A mobile robot's rear axle hangs on a rocker that swings about a lengthwise pin. This part is the bearing between one rocker plate and the pin.

- Rocker plate: 12 mm thick aluminium, with a 26 mm bore.
- Pin: 19.94 mm in diameter, ground steel, fixed in the frame.
- The frame's cross plate, of bare aluminium, stands 9 mm outside the rocker plate's outer face. The part also locates the rocker lengthwise between two such plates, with no more than 0.5 mm of total float.
- Load: 2.4 kN radial, and up to 800 N along the pin when the wheels push hardest.
- Motion: 2 degrees each way, slow and irregular.
- Indoors, and out of reach once the robot is built.
- 120 a year.

Small, slow swings under steady load suit a plain bearing better than rolling elements, which would dent their tracks. Phosphor bronze runs well on greased ground steel and turns easily. It holds no oil of its own and can't be reached later, so the bore gets molybdenum disulphide grease when the pin goes in.

The seat is 26.04 mm, a 0.04 mm press in the plate, with a 0.8 mm lead-in. Behind it a 34 mm flange, 8.8 mm thick, fills the space to the cross plate and leaves 0.2 mm. Two bushes therefore give 0.4 mm of float and need no separate washers. At 800 N the flange sees 800/509 mm² = 1.6 MPa. It rubs on aluminium there, so its face is greased too.

The 20 mm bore runs through the flange as well, so the pin bears on 19.8 mm of length instead of the plate's 12 mm. That gives 2,400/(20 × 19.8) = 6.1 MPa, a low pressure for bronze. Bore and seat are turned in one set-up, which keeps them concentric. The press then closes the bore inside the plate by about 0.025 mm. Left so, the pin would bear on the plate's length alone, with 0.035 mm of clearance instead of 0.06 mm. So the bore is reamed to 20 mm right through after pressing.

CAD program (build123d, mm):

```python
"""Rocker bush."""

from build123d import *

PLATE_T = 12
CHEEK_X = 64
CLEVIS = 85
PIN_D = 20
BUSH_D = 26
BUSH_FLANGE_D = 34
BUSH_FLANGE_T = CLEVIS - CHEEK_X - PLATE_T - 0.2


def section(*corners):
    """Half section of a turned piece. Corners are (diameter, z), or (diameter, z, chamfer)."""
    points = []
    for k, corner in enumerate(corners):
        here = Vector(corner[0] / 2, corner[1])
        beside = [Vector(c[0] / 2, c[1]) for c in (corners[k - 1], corners[(k + 1) % len(corners)])]
        points += [here + (p - here).normalized() * corner[2] for p in beside] if len(corner) > 2 else [here]
    with BuildSketch(Plane.XZ) as half:
        with BuildLine():
            Polyline(points, close=True)
        make_face()
    return half.sketch


seat = BUSH_D + 0.04
with BuildPart() as bush:
    revolve(section((PIN_D, -PLATE_T, 0.5), (seat, -PLATE_T, 0.8), (seat, 0), (BUSH_FLANGE_D, 0), (BUSH_FLANGE_D, BUSH_FLANGE_T, 0.5), (PIN_D, BUSH_FLANGE_T, 0.5)))

result = bush.part
```
